Mount a small planar scanner on a beam with a slot for M5 nuts along its top. One design must serve two scanners: the slot lies 17 mm in front of one's back face and 22 mm in front of the other's. Heights are from the beam's top. The underside of the lower-hanging scanner is at 6 mm. In the back are two M5 threads 52 mm apart at 25 mm height, and a connector block 40 mm wide from 4.5 to 19.5 mm, with two cable plugs that must stay free. A scanner weighs 0.25 kg, but branches may push one sideways with 100 N at 50 mm height. Outdoors. 200 a year.

The threads are in the back and the beam is underneath, so the simplest part is an angle: an 82 mm wide upright, 32 mm high, with a 36 mm foot running under the scanner. A 3 mm foot plus a flat button head just fits the 6 mm below the body.

The connector block sits in the middle of the back, so I cut a notch 44 mm wide and 20 mm high through the upright and 11 mm into the foot. This leaves two legs 19 mm wide. 100 N at 50 mm is 5 N m, or 79 N up and down on legs 63 mm apart. Over 22 mm to the screws, one leg's width alone would see about 61 MPa; 5052-H32 yields at 193.

Foot slots with 6 mm of travel cover both distances. A second pair lies farther out. Laser-cut, folded, tumbled and powder-coated black.

The model, in CadQuery:

```python
"""Scanner bracket."""

import cadquery as cq

THICK = 3
CLEAR = {3: 3.4, 4: 4.5, 5: 5.5, 6: 6.6, 8: 9}
LID_Z = 352
PROFILE = 20
RAIL_TOP = LID_Z + PROFILE
RACK_Z = RAIL_TOP + PROFILE
SCANNER_Z = 398
SCANNER_HOLE_X = 26
SCANNER_HOLE_Z = 19
BRACKET, BRACKET_NOTCH, BRACKET_SCREW_X = (82, 36, 32), (44, 20), 14
HANDS = (-1, 1)

width, foot, height = BRACKET

# Folded sheet: foot, bend and upright
bracket = (
    cq.Workplane("YZ")
    .moveTo(-foot, 0)
    .lineTo(-2 * THICK, 0)
    .tangentArcPoint((0, 2 * THICK), relative=False)
    .lineTo(0, height)
    .lineTo(-THICK, height)
    .lineTo(-THICK, 2 * THICK)
    .tangentArcPoint((-2 * THICK, THICK), relative=False)
    .lineTo(-foot, THICK)
    .close()
    .extrude(width / 2, both=True)
    .edges("|Y and >Z").fillet(7)
    .edges("|Z and <Y").fillet(4)
)

# Notch through the bend
notch = (
    cq.Workplane("XZ")
    .rect(BRACKET_NOTCH[0], 2 * BRACKET_NOTCH[1])
    .extrude(11)
    .edges("|Y").fillet(2)
)

# Holes and slots in the upright
upright_holes = (
    cq.Workplane("XZ")
    .pushPoints([(s * SCANNER_HOLE_X, SCANNER_Z + SCANNER_HOLE_Z - RACK_Z) for s in HANDS])
    .circle(CLEAR[5] / 2)
    .extrude(THICK)
    .pushPoints([(s * 35, 24) for s in HANDS])
    .circle(2)
    .extrude(THICK)
    .pushPoints([(s * 35, 15.5) for s in HANDS])
    .slot2D(7, 4, 90)
    .extrude(THICK)
)

# Screw slots in the foot
foot_slots = (
    cq.Workplane("XY")
    .pushPoints([(s * x, -22.5) for s in HANDS for x in (BRACKET_SCREW_X, 35)])
    .slot2D(6 + CLEAR[5], CLEAR[5], 90)
    .extrude(THICK)
)

result = bracket.cut(notch).cut(upright_holes).cut(foot_slots)
```
